A 40 mm square servo motor pokes through a 44 mm square window in a cast wall and needs a carrier on the far side, with which its belt can be tensioned. Take the motor's axis as origin, x along the wall.

The motor has a pilot 30 mm in diameter and 2.5 mm high, and four M3 threads on a 46 mm circle at 45°. The wall has four M4 threads at x = ±28, y = ±13 mm. The belt runs 19.5° off the x axis; the motor must shift by 1.4 mm each way along the belt. Room on the wall: x from −39 to +37, y from −40 to +24 mm, including the shift. The corner of this room at x = +37, y = +24 mm is rounded, with a radius of 12 mm.

The motor weighs 0.62 kg and the belt pulls with up to 100 N. Dry, inside a closed cover. 800 robots a year use one apiece.

Everything lies in one plane, so a flat laser-cut plate is enough, with no bends and no milling. I use 3 mm DC01, zinc plated. That thickness just swallows the motor's 2.5 mm pilot.

The plate is 68 × 42 mm. It bridges the window in x and bears on the wall in a strip at each end. With its shift it reaches 35.5 mm, inside the 37 mm allowed. Its corners have a radius of 6 mm, because a square one would hit the room's rounded corner.

Four slots, 4.5 mm wide, let it slide 1.5 mm each way along x. Along the belt that gives 1.5 × cos 19.5° = 1.4 mm. Straight slots along x keep their ends clear of the plate's edge, with 2.25 mm of metal left there. The screw heads need wide washers over the slots.

A 30.3 mm hole locates the pilot, and four 3.5 mm holes take the motor's screws.

The part in CadQuery (millimetres):

```python
"""Small motor plate."""

import cadquery as cq

PILOT, CIRCLE, SCREW = 30, 46, 3
MOTOR_PLATE_T = 3
MOTOR_PLATE_SLOTS = [(u, v) for u in (-28, 28) for v in (-13, 13)]
BELT_TRAVEL = 3
SLOT_D = 4.5

result = (
    cq.Workplane("XY")
    .rect(68, 42)
    .extrude(MOTOR_PLATE_T)
    .edges("|Z")
    .fillet(6)
    .cut(cq.Workplane("XY").circle((PILOT + 0.3) / 2).extrude(MOTOR_PLATE_T))
    .cut(cq.Workplane("XY").polarArray(CIRCLE / 2, 45, 360, 4).circle((SCREW + 0.5) / 2).extrude(MOTOR_PLATE_T))
    .cut(cq.Workplane("XY").pushPoints(MOTOR_PLATE_SLOTS).slot2D(BELT_TRAVEL + SLOT_D, SLOT_D).extrude(MOTOR_PLATE_T))
)
```
